An interface board sits beside the fixed round plate of a cassette turntable, and needs something to carry it. The bracket should also connect the board's earthed standoffs to the plate.

Positions are radius and angle about the swivel axis, anticlockwise seen from the motor's side. The plate is Ø129. Its platform-side face offers three M3 threads, 6 mm deep, at 59 mm radius: 218°, 250° and 260°.

The board is held by three hexagon standoffs, M3 x 12 and 5.5 mm across flats, at 74 mm / 216°, 78 mm / 233° and 74 mm / 262°. Its near face must lie 15 mm from the plate's face. The standoffs' screws go in from the motor's side, past the plate's rim.

Keep between 42 mm radius, where a bearing housing ends, and 87 mm, where a drum turns. The load is the board, its cables and the push of a plug. 150 a year, in clean, dry air.

All six fixing points can lie in one plane, so a flat laser-cut plate is enough and nothing needs bending. The 15 mm to the board less the 12 mm standoffs leaves 3 mm for the sheet.

An arc-shaped band, 10 mm wide at 63 mm radius, follows the plate's edge from the first standoff to the last. Short arms, 9 mm wide, lead inward to the three plate screws and outward to the standoffs. The outer arms bring the standoffs' screws clear of the plate's rim, where a key reaches them.

The longest arm carries its standoff 10 mm beyond the band. Each 10 N of push on it gives 10 N x 10 mm / 13.5 mm³ = 7 MPa, which is little for 5052 sheet.

All holes are 3.4 mm, plain clearance for M3, as the board's place needs no closer fit. The sheet is anodised, but the seats of screws and standoffs stay bare, because the earth path runs through them.

The model, in CadQuery:

```python
"""Board bracket. Its origin lies on the swivel axis."""

import math
import cadquery as cq

STANDOFFS = [(74, 216), (78, 233), (74, 262)]
BRACKET_T, BRACKET_R, BRACKET_W, BRACKET_ARM_W, BRACKET_SCREWS = 3, 63, 10, 9, [(59, 218), (59, 250), (59, 260)]
SMALL_M = 3  # thread of the plate screws and the standoffs' screws
CLEAR = {3: 3.4, 4: 4.5, 5: 5.5}


def polar(radius, angle):
    return radius * math.cos(math.radians(angle)), radius * math.sin(math.radians(angle))


first, last = STANDOFFS[0][1], STANDOFFS[-1][1]
middle = (first + last) / 2
inner, outer = BRACKET_R - BRACKET_W / 2, BRACKET_R + BRACKET_W / 2

# curved band with round ends
bracket = (
    cq.Workplane("XY")
    .moveTo(*polar(outer, first))
    .threePointArc(polar(outer, middle), polar(outer, last))
    .tangentArcPoint(polar(inner, last), relative=False)
    .threePointArc(polar(inner, middle), polar(inner, first))
    .tangentArcPoint(polar(outer, first), relative=False)
    .close()
    .extrude(BRACKET_T)
)

# arms from the band to the standoffs and screws
for radius, angle in STANDOFFS + BRACKET_SCREWS:
    arm = (
        cq.Workplane("XY")
        .center(*polar((radius + BRACKET_R) / 2, angle))
        .slot2D(abs(radius - BRACKET_R) + BRACKET_ARM_W, BRACKET_ARM_W, angle)
        .extrude(BRACKET_T)
    )
    bracket = bracket.union(arm)

bracket = (
    bracket.faces(">Z")
    .workplane(origin=(0, 0, 0))
    .pushPoints([polar(*at) for at in STANDOFFS + BRACKET_SCREWS])
    .hole(CLEAR[SMALL_M])
)

result = bracket
```
